This block holds a ball screw's bearings at the rear of an electric actuator's base. Heights are from the machine plate, with the screw's axis at 37. "Ahead" is measured from the base's end face.

- Two bearings, 12 x 28 x 8 mm, with inner rings 17 mm across. A retainer behind presses on their outer rings: 4.2 mm nose, four M4 on 37 mm.
- The 16 mm screw passes through.
- Base: M5 threads at ±34, heights 7 and 24; 4 mm dowels at ±28, height 21.5. Its sides rise to height 31 outside ±24.
- Motor housing behind: four M4 at ±32.5, 21.5 above and below the axis; 7 mm ring dowels at the upper two.
- The carriage stops 17 mm ahead, on two 8 mm cushions at ±16, height 56, standing 2 mm proud. Its ball return passes below height 18.
- Side screws for covers: M5 at ±27, height 39.5, 10 mm ahead; M2.5 at ±25.2, height 60.5, 5 mm ahead.
- Thrust: 420 N rearward; 2,000 a year.

The carriage's stop decides the front: a 15 mm boss carries the cushions in 7.5 mm holes, 6 mm deep. The boss ends at height 22, so the ball return runs under it. Its flanks step from ±27 to ±25.2 mm, where the side and top covers are screwed on.

The bearing seat is 20 mm deep. Two bearings take 16 mm and the retainer's nose the rest, with 0.2 mm left under its flange so that it really clamps. The 23.5 mm bore ahead touches only the outer rings.

The base's screws all lie below the axis. 420 N tries to tip the block about its lower edge and puts about 310 N on each upper M5, which a 10 mm grip under sunk heads takes easily.

Milling from 6061-T6 bar suits these accurate seats. The screw's way is bored with the base's dowel holes, and the bearing seat is probed from it.

CAD program (CadQuery, mm):

```python
"""Bearing block."""

import cadquery as cq

WIDTH = 82
AXIS = 37
SILL = 1  # the block ends this far above the machine plate
PITCH = {2.5: 0.45, 3: 0.5, 4: 0.7, 5: 0.8, 6: 1, 16: 2}
CLEAR = {2.5: 2.9, 3: 3.4, 4: 4.5, 5: 5.5, 6: 6.6}
COUNTERBORE = {5: 9.5, 6: 11}
BREAK, LEAD_IN = 0.3, 0.5
DOWEL_HOLE = 7
DOWEL_SLIP = 4.03
BASE_L = 300
END_SCREWS, END_DOWEL, END_GRIP = ((34, 7), (34, 24)), (28, 21.5), 10
TOP_W = 58
TOP_Z = 72
TOP_SCREW = (295, 60.5)
LEG_X = 25.2
SIDE_T = 2
SIDE_X = TOP_W / 2 - SIDE_T
SIDE_SCREW_Z = 39.5
SIDE_SCREW_REAR = (290, SIDE_SCREW_Z)
BOSS_R = 2
BOSS_COVE = 10.5
BLOCK_T, BLOCK_BOSS, BLOCK_EDGE = 19, 15, 0.8
BLOCK_BOSS_SIDE = ((LEG_X, 64), (LEG_X, 54), (SIDE_X, 50), (SIDE_X, 34), (9, 22))
BEARING_D = 28
BEARING_SEAT = 20
SHOULDER_D = 23.5
RETAINER_PCD = 37
BUFFER = (16, 56)
BUFFER_SEAT = 7.5
BUFFER_L = 8
BUFFER_PROUD = 2
HOUSING_BOLT_X = 32.5
HOUSING_BOLT_Z = 21.5
SLEEVE_D = 7
SLEEVE_PRESS = 6.97
SLEEVE_L = 8


def front(y):
    """A face at y that looks ahead; its coordinates are x and z."""
    return cq.Workplane("XZ", origin=(0, y, 0))


def rear(y, z=0):
    """A face at y that looks at the motor; its coordinates are -x and z."""
    return cq.Workplane(cq.Plane((0, y, z), xDir=(-1, 0, 0), normal=(0, 1, 0)))


def side(way, x, y, z):
    """A place on a side face, looking outward."""
    return cq.Workplane(cq.Plane((way * x, y, z), xDir=(0, 1, 0), normal=(way, 0, 0)))


def both(*spots):
    """Each spot on the right and on the left."""
    return [(way * x, v) for x, v in spots for way in (1, -1)]


def mirrored(half):
    """The whole outline, from its right half."""
    return [*half, *[(-x, z) for x, z in reversed(half)]]


def about_axis(x, z):
    return both((x, AXIS + z), (x, AXIS - z))


HOUSING_BOLTS = about_axis(HOUSING_BOLT_X, HOUSING_BOLT_Z)
SLEEVES = HOUSING_BOLTS[:2]
SIDE_TAP = (5, 9.5, 11)
TOP_TAP = (2.5, 5.5, 6.5)
RETAINER_TAP = (4, 9.5, 11)
BOLT_TAP = (4, 13.5, 15)


def led_in(d, depth, lead=BREAK):
    """The cskHole sizes of a hole with a lead-in chamfer."""
    return d, d + 2 * lead, 90, depth


def tapped(size, depth, core_depth):
    """The cboreHole sizes of a thread over its core hole."""
    return size - PITCH[size], size, depth, core_depth


def is_cove(edge):
    return abs(edge.Center().z - BLOCK_BOSS_SIDE[1][1]) < 0.01


boss = (
    front(0)
    .polyline(mirrored(BLOCK_BOSS_SIDE))
    .close()
    .extrude(BLOCK_BOSS)
    .edges("|Y")
    .filter(lambda e: not is_cove(e))
    .fillet(BOSS_R)
    .edges("|Y")
    .filter(is_cove)
    .fillet(BOSS_COVE)
)

block = (
    cq.Workplane("XY", origin=(0, 0, SILL))
    .box(WIDTH, BLOCK_T, TOP_Z - SILL, centered=(True, False, False))
    .edges("|Y")
    .chamfer(BLOCK_EDGE)
    .union(boss)
)

# bearing and its retainer
block = (
    block.copyWorkplane(rear(BLOCK_T, AXIS))
    .pushPoints([(0, 0)])
    .hole(SHOULDER_D)
    .pushPoints([(0, 0)])
    .cskHole(*led_in(BEARING_D, BEARING_SEAT, LEAD_IN))
    .polarArray(RETAINER_PCD / 2, 45, 360, 4)
    .cboreHole(*tapped(*RETAINER_TAP))
)

# housing bolts, sleeves and end screws
block = (
    block.copyWorkplane(rear(BLOCK_T))
    .pushPoints(HOUSING_BOLTS)
    .cboreHole(*tapped(*BOLT_TAP))
    .pushPoints(SLEEVES)
    .cskHole(*led_in(SLEEVE_PRESS, SLEEVE_L / 2))
    .pushPoints(SLEEVES)
    .hole(SLEEVE_D - 0.2, SLEEVE_L / 2 + 0.5)
    .pushPoints(both(*END_SCREWS))
    .cskHole(*led_in(COUNTERBORE[5], BLOCK_T - END_GRIP))
    .pushPoints(both(*END_SCREWS))
    .hole(CLEAR[5])
)

# dowels and buffers
block = (
    block.copyWorkplane(front(0))
    .pushPoints(both(END_DOWEL))
    .cskHole(*led_in(DOWEL_SLIP, DOWEL_HOLE))
    .copyWorkplane(front(-BLOCK_BOSS))
    .pushPoints(both(BUFFER))
    .cskHole(*led_in(BUFFER_SEAT, BUFFER_L - BUFFER_PROUD))
)

# screws in the sides of the boss
for x, (y, z), tap in ((SIDE_X, SIDE_SCREW_REAR, SIDE_TAP), (LEG_X, TOP_SCREW, TOP_TAP)):
    for way in (1, -1):
        block = (
            block.copyWorkplane(side(way, x, y - BASE_L, z))
            .pushPoints([(0, 0)])
            .cboreHole(*tapped(*tap))
        )

result = block
```
